- Standing shaft end of a washed-down drum motor; it carries the drum and lets the cable in.
- Datum: drum's end face, z = 0, positive inward.
- Bracket: 12 mm plate, inner face at z -2.5, slot 14.2 mm wide; it must stop rotation.
- Seal sleeve pressed on, z 0.5 to 11.5.
- Ball bearing 20 x 42 x 12 at z 12.5 to 24.5, then 0.25 mm of play and a 0.5 mm shim.
- Aluminium hub: 17 H6 bore from z 26.5, with a 5 x 3 x 16 key; a washer behind it at z 45.8.
- Cable: 6 mm, in an M10 x 1 gland with 12 mm of thread. Its cores leave sideways at z 40.5, opposite the key, and are potted.
- Load: 1,650 N at the bearing; 37.5 Nm of torque at a start.
- Yearly need: 3,000.

Water and cleaning agents reach the outer end, and nearly every surface is round, so this is turned from stainless 303. Flats and keyway are milled afterwards.

Two flats, 14 mm across and 19 mm long, start at z -2. The round shoulders left behind them limit sideways movement between the brackets. The 10 mm gland thread leaves 2 mm of metal under each flat.

A 25 mm collar, from z 25.25 to 26.5, takes the shim on one side and seats on the hub on the other. The spigot is 17.02 mm for a press fit. At its root, 1,650 N x 27 mm is 45 Nm, which on 17 mm with a 7 mm bore gives about 95 MPa, and at most 110 MPa beside the keyway: about half of yield.

The cable bore stops at z 43.5, 2 mm short of the end, so it holds the liquid potting. The keyway is closed at both ends and lies opposite the 6 mm lead hole.

CAD program (OpenSCAD, mm):

```openscad
// Rear shaft.

$fn = 96;
eps = 0.01;

HOUSING_L = 24.5;
BEARING_FIT = 0.01;
PRESS = 0.02;
DRUM_PLAY = 0.25;
CHAMFER = 0.5;
MAIN_BORE = 20;
SHIM_W = 0.5;
SHAFT_KEY_W = 5;
SHAFT_KEY_L = 16;
SHAFT_KEY_DEPTH = 1.9;
MAIN_JOURNAL = MAIN_BORE - BEARING_FIT;
STUB_D = 19.9;  // 20 h11, for slots 14.2 wide in brackets 205 apart
REAR_STUB = 21;
FLATS = 14;
FLATS_AT = 2;
COLLAR_D = 25;
COLLAR_L = 2;
SPIGOT_D = 17;
SPIGOT_L = 19;
CABLE_BORE = 7;
LEAD_HOLE = 6;
LEAD_AT = 14;
GLAND_D = 10;
GLAND_PITCH = 1;
PORT_THREAD = 13;
PORT_DEPTH = 16;
HUB_AT = HOUSING_L + COLLAR_L;
SHAFT_KEY_AT = HUB_AT + SPIGOT_L / 2;
COLLAR_AT = HOUSING_L + DRUM_PLAY + SHIM_W;
SHAFT_END = HUB_AT + SPIGOT_L;
CABLE_END = HUB_AT + LEAD_AT + LEAD_HOLE / 2;  // the bore is blind, and holds the potting

// The half section of a round piece, from [diameter, z] corners.
module half_section(points) {
    polygon([for (p = points) [p[0] / 2, p[1]]]);
}

// Edges are chamfered; steps too low for a shoulder are cones.
module outside() {
    rotate_extrude()
        half_section([
            [0, -REAR_STUB],
            [STUB_D - 2 * CHAMFER, -REAR_STUB],
            [STUB_D, -REAR_STUB + CHAMFER],
            [STUB_D, 0],
            [MAIN_JOURNAL, CHAMFER],
            [MAIN_JOURNAL, COLLAR_AT],
            [COLLAR_D - 2 * CHAMFER, COLLAR_AT],
            [COLLAR_D, COLLAR_AT + CHAMFER],
            [COLLAR_D, HUB_AT - CHAMFER],
            [COLLAR_D - 2 * CHAMFER, HUB_AT],
            [SPIGOT_D + PRESS, HUB_AT],
            [SPIGOT_D + PRESS, SHAFT_END - CHAMFER],
            [SPIGOT_D + PRESS - 2 * CHAMFER, SHAFT_END],
            [0, SHAFT_END]
        ]);
}

// Flat-bottomed hole along z, from the end of the stub.
module bore(d, end) {
    translate([0, 0, -REAR_STUB - eps])
        cylinder(d = d, h = end + REAR_STUB + eps);
}

module flats() {
    for (side = [-1, 1])
        translate([side * (FLATS + STUB_D) / 2, 0, -FLATS_AT - REAR_STUB / 2])
            cube([STUB_D, STUB_D, REAR_STUB], center = true);
}

module keyway() {
    translate([SHAFT_KEY_DEPTH - SPIGOT_D / 2, 0, SHAFT_KEY_AT])
        rotate([0, -90, 0])
            linear_extrude(SHAFT_KEY_W)
                hull()
                    for (side = [-1, 1])
                        translate([side * (SHAFT_KEY_L - SHAFT_KEY_W) / 2, 0])
                            circle(d = SHAFT_KEY_W);
}

module lead_hole() {
    translate([0, 0, HUB_AT + LEAD_AT])
        rotate([0, 90, 0])
            cylinder(d = LEAD_HOLE, h = SPIGOT_D);
}

difference() {
    outside();
    flats();
    keyway();
    bore(CABLE_BORE, CABLE_END);
    bore(GLAND_D, PORT_THREAD - REAR_STUB);
    bore(GLAND_D - GLAND_PITCH, PORT_DEPTH - REAR_STUB);
    lead_hole();
}
```
